- Job: the turning output face of a hollow joint drive in a running robot's hips, knees and waist. It also clamps the inner ring of the output bearing.
- Datum: the face that the driven link bolts to, z = 0; plus is toward the link.
- Bearing: crossed roller, 50 bore × 66 × 8 mm, front face at z = −3. The inner ring may be pressed only inside Ø54; the fixed housing opens to Ø59 around the flange.
- Gear carrier: fills the bearing bore up to z = −4.5. It has four M5 threads on Ø38 at 45°, 135°, 225° and 315°, and a 3.48 mm dowel on the same circle at 0°. Screws and dowel reach through to the link.
- Link: centres on a Ø15 bore.
- Cable tube: Ø12 outside, Ø11.2 inside, ends at z = −1. Wires leave through it and twist with the joint.
- Peak torque 130 N·m.
- 450 a year.

The ring has to be clamped between this piece and the carrier, so the flange must never bottom on the carrier first. Its Ø49.96 plug stops 0.15 mm short of it, and the screws' force goes into the ring. The clamping land ends at Ø54; outside that the face is relieved by 0.3 mm out to the Ø56 rim.

A 1.5 mm high spigot of Ø14.96 centres the link. Four 5.3 mm holes let the link's own M5 screws pass into the carrier, so one set of screws holds link, flange and bearing. The 3.5 mm dowel hole sets the angle and backs up the screws' friction.

The tube sits in a Ø12.04 counterbore, behind a lip of its own inside diameter. The lip covers the tube's cut end and flares by 0.7 mm, to ease the twisting wires out. A plain 45° cone would leave the wires a corner to rub on at each end, so both corners are rounded to a 1 mm radius. The two curves take up 0.83 mm of the cone's 0.99 mm.

Nearly every surface is round about one axis, so it is turned from 7075-T6 bar, then drilled on the mill, where the dowel hole is also reamed.

The model, in CadQuery:

```python
"""Leg output flange."""

import math
import cadquery as cq

CLEARANCE = {2: 2.2, 2.5: 2.7, 3: 3.2, 4: 4.3, 5: 5.3}  # ISO 273, fine
LEAD_IN, BELL_MOUTH, BELL_ROUND = 0.3, 0.7, 1  # the last is the radius at both ends of the flare
SLIP = 0.04

BOARD = 1.6
ENCODER_GAP = 2
LIP, FLANGE, SPIGOT, TUBE_WALL, DOWEL = 1.5, 3, 1.5, 0.4, 3.5
NIP, RELIEF = 0.15, 0.3  # the clamps of the output bearing stand clear of their stops, and of its other ring

bay = 7.4  # room for plugs behind the board
winding = 28  # length over the end turns
shield = 1.5  # wall between motor and gears
gears = (16, 68, 18)  # sun, ring, length
bearing = (50, 66, 8)  # crossed rollers: bore, outside, width
flange_d = 56
out_pcd = 38
out_screw = 5
outs = (45, 135, 225, 315)
tube = 12

motor = bay + BOARD + ENCODER_GAP
face = motor + winding + 0.5 + shield
bearing_z = face + gears[2]
front = bearing_z + bearing[2] + LIP
length = front + FLANGE - LIP
out_pilot = tube + 3
shoulder = (bearing[0] + bearing[1] - bearing[2]) / 2
tube_bore = tube - 2 * TUBE_WALL


def ring_of(pcd, angles):
    return [(pcd / 2 * math.cos(math.radians(a)), pcd / 2 * math.sin(math.radians(a))) for a in angles]


def turned(profile):
    """Revolves a profile of (diameter, z) about Z."""
    return cq.Workplane("XZ").polyline([(d / 2, z) for d, z in profile]).close().revolve(360, (0, 0), (0, 1))


def make_output_flange():
    """Clamps the output bearing's inner ring on the planet carrier. A flared lip hides the cable tube's end from the wires.

    Z counts from the module's back: the link's face, the brief's z = 0, lies at length, here 70."""
    under, top, c, pilot, tube_end = length - FLANGE, length + SPIGOT, LEAD_IN, bearing[0] - SLIP, length - 1
    back = under - SPIGOT + NIP
    flange = turned([(tube + SLIP, back), (pilot - 2 * c, back), (pilot, back + c), (pilot, under), (shoulder, under), (shoulder, under + RELIEF), (flange_d, under + RELIEF),
                     (flange_d, length), (out_pilot - SLIP, length), (out_pilot - SLIP, top - c), (out_pilot - SLIP - 2 * c, top),
                     (tube_bore + 2 * BELL_MOUTH, top), (tube_bore, top - BELL_MOUTH), (tube_bore, tube_end), (tube + SLIP, tube_end)])

    # both ends of the flare
    flange = (
        flange.edges("%CIRCLE")
        .filter(lambda e: e.Center().z > length + 0.1 and e.radius() < tube_bore / 2 + BELL_MOUTH + 0.1)
        .fillet(BELL_ROUND)
    )

    return (
        flange.copyWorkplane(cq.Workplane("XY", origin=(0, 0, length)))
        .pushPoints(ring_of(out_pcd, outs))
        .hole(CLEARANCE[out_screw], FLANGE + SPIGOT)
        .pushPoints(ring_of(out_pcd, [0]))
        .hole(DOWEL, FLANGE + SPIGOT)
    )


result = make_output_flange()
```
